This is the floor of a robot's battery tray, which hangs between four steered wheels. Datum: the robot's axis, with four lanes at 0, 90, 180 and 270°.
- Wheels sweep circles of 115 mm radius, centred 240 mm out at 45° to the lanes, at the floor's own height.
- Upright walls of 1.5 mm steel stand along each lane, centred 40.75 mm either side. Each has two tabs, 20 mm wide, 125 and 175 mm out, and is welded on.
- Four 6.5 kg batteries stand between the walls. Those at 0 and 180° are held by 25 mm webbing that passes under the floor, 222 mm out. The other two stand on a drawer that slides in over the floor from 90°.
- Stops for the batteries are screwed down from above into M6 press-in nuts, which need 8.75 mm holes: 83 mm out at 0 and 180°, and 200 mm out at 270° for the drawer.
- Eight skirt blocks take M6 bolts from below, 353 mm out, 13° either side of each lane. A 3 mm spring pin clocks each block, 14 mm anticlockwise of its bolt as seen from above.
- A scanner 62 mm across passes through at 270°, 320 mm out.
- Bolts above the floor, 300 mm out in each lane, must be reached from below.
- 10 a year.

The wheels leave only a cross, so I start from a disc of 364 mm radius and cut a circle of 125 mm radius round each steering axis. That gives the wheels 10 mm of room. The arms are 89 mm wide at their necks, just enough for walls that measure 83 mm outside.

It is flat 2 mm mild steel, laser cut, because it is welded to steel walls. Slots of 20.5 × 2 mm take the wall tabs, so the floor itself sets the walls for welding. Powder coating follows the welding.

Slots of 26 × 4 mm pass the webbing. Holes of 18 mm let a driver up to the bolts in three lanes. In the fourth, the scanner's 68 mm notch does that as well, as it reaches in to 286 mm, but only while the scanner is out, together with the switchgear panel from whose shelf it hangs: once fitted, the scanner covers everything from 289 to 351 mm, and the bolt with it, and the shelf above it is in the way too. So this bolt is tightened before the panel goes on, and the panel must come off to reach it again. Outer edges are broken by 0.3 mm for the hands.

The model, in CadQuery:

```python
"""Tray floor."""

import math
import cadquery as cq

QUARTERS = (0, 90, 180, 270)
EDGE_BREAK = 0.3  # sheets too large to tumble are brushed before coating: the outline, and openings with a rim longer than 40
CLEAR = {3: 3.4, 4: 4.5, 5: 5.5, 6: 6.6, 8: 9}  # ISO 273 clearance holes
CLINCH = {3: (4.2, 6.3, 1.5), 4: (5.4, 7.9, 2), 6: (8.75, 11, 4)}  # self-clinching nuts: hole, body, its height
FOOT_ANGLES = (32, 58)
BLOCK_BOLT_R = 353
BLOCK_BOLT_HOLE = 6.4
BLOCK_PIN_Y = 14
BLOCK_PIN_HOLE = 3.1
POST_R = 300
FLOOR_T = 2
WALL_T = 1.5
TRAY_R, TRAY_ARM, TRAY_CUT_R = 364, 17, 125  # rim, half angle of each arm, room round each steering axis
BAY_HALF = 40
BAY_BACK = 88
WALL_CORNER = 18
FLOOR_WINDOW = (90, 52)
FLOOR_WINDOW_X = 145
WALL_TABS, WALL_TAB, TAB_PLAY = (125, 175), 20, 0.5  # they set the walls in the floor for welding
DRAWER_NOSE = 200
BAY_STOP = (6.4, 10, 13)
STRAP_X = 222
STRAP_SLOT = (26, 4, 10)
LOW_SCANNER_X = 320
HOOD_NOTCH = 68
MODULE_R = 240


def sin(angle):
    return math.sin(math.radians(angle))


def cos(angle):
    return math.cos(math.radians(angle))


def polar(r, angle):
    return r * cos(angle), r * sin(angle)


def turned(x, y, angle):
    """The point (x, y), turned about the centre of the floor."""
    return x * cos(angle) - y * sin(angle), x * sin(angle) + y * cos(angle)


def around(tool, start=0):
    """The four turns of a tool about the centre of the floor."""
    return [tool.rotate((0, 0, 0), (0, 0, 1), start + q) for q in QUARTERS]


# The floor's +x lies in the first lane
FOOT_BLOCKS = [q - 45 + a for q in QUARTERS for a in FOOT_ANGLES]
BLOCK_BOLTS = [polar(BLOCK_BOLT_R, a) for a in FOOT_BLOCKS]
BLOCK_PINS = [turned(BLOCK_BOLT_R, BLOCK_PIN_Y, a) for a in FOOT_BLOCKS]
POST_SPOTS = [polar(POST_R, q) for q in QUARTERS[:3]]
STOP_X = BAY_BACK - BAY_STOP[1] / 2
STOP_SPOTS = [(STOP_X, 0), (-STOP_X, 0), (0, -DRAWER_NOSE)]

# Room for the wheel modules, between the arms
half = 45 - TRAY_ARM
module_room = (
    cq.Workplane("XY")
    .polyline([polar(MODULE_R, -half), polar(2 * TRAY_R, -half), polar(2 * TRAY_R, half), polar(MODULE_R, half)])
    .close()
    .extrude(FLOOR_T)
    .union(cq.Workplane("XY").pushPoints([(MODULE_R, 0)]).circle(TRAY_CUT_R).extrude(FLOOR_T))
)

floor = cq.Workplane("XY").circle(TRAY_R).extrude(FLOOR_T).rotate((0, 0, 0), (0, 0, 1), 45)
for tool in around(module_room, 45):
    floor = floor.cut(tool)
floor = (
    floor.edges("|Z")
    .filter(lambda e: math.hypot(e.Center().x, e.Center().y) > MODULE_R)
    .fillet(3 * FLOOR_T)
)

# Window and wall tabs of each lane
window = (
    cq.Workplane("XY")
    .pushPoints([(FLOOR_WINDOW_X, 0)])
    .rect(*FLOOR_WINDOW)
    .extrude(FLOOR_T)
    .edges("|Z")
    .fillet(WALL_CORNER)
)
tabs = (
    cq.Workplane("XY")
    .pushPoints([(x, side * (BAY_HALF + WALL_T / 2)) for x in WALL_TABS for side in (-1, 1)])
    .rect(WALL_TAB + TAB_PLAY, WALL_T + TAB_PLAY)
    .extrude(FLOOR_T)
)
for tool in around(window) + around(tabs):
    floor = floor.cut(tool)

# Scanner notch, strap slots and post holes
floor = (
    floor.pushPoints([(0, -TRAY_R)])
    .slot2D(2 * (TRAY_R - LOW_SCANNER_X) + HOOD_NOTCH, HOOD_NOTCH, 90)
    .cutBlind(FLOOR_T)
    .rarray(2 * STRAP_X, 2 * (BAY_HALF + WALL_T) + STRAP_SLOT[1], 2, 2)
    .rect(*STRAP_SLOT[:2])
    .cutBlind(FLOOR_T)
    .pushPoints(POST_SPOTS)
    .circle(CLEAR[8])  # the 18 mm ones let a driver up to the bolts above the floor
    .cutBlind(FLOOR_T)
)

# The cut edges that a hand meets, on both faces of the sheet
floor = floor.faces("|Z").edges().chamfer(EDGE_BREAK)

# Small holes, left sharp
for d, places in (
    (BLOCK_BOLT_HOLE, BLOCK_BOLTS),
    (BLOCK_PIN_HOLE, BLOCK_PINS),
    (CLINCH[6][0], STOP_SPOTS),
):
    floor = floor.cut(cq.Workplane("XY").pushPoints(places).circle(d / 2).extrude(FLOOR_T))

result = floor
```
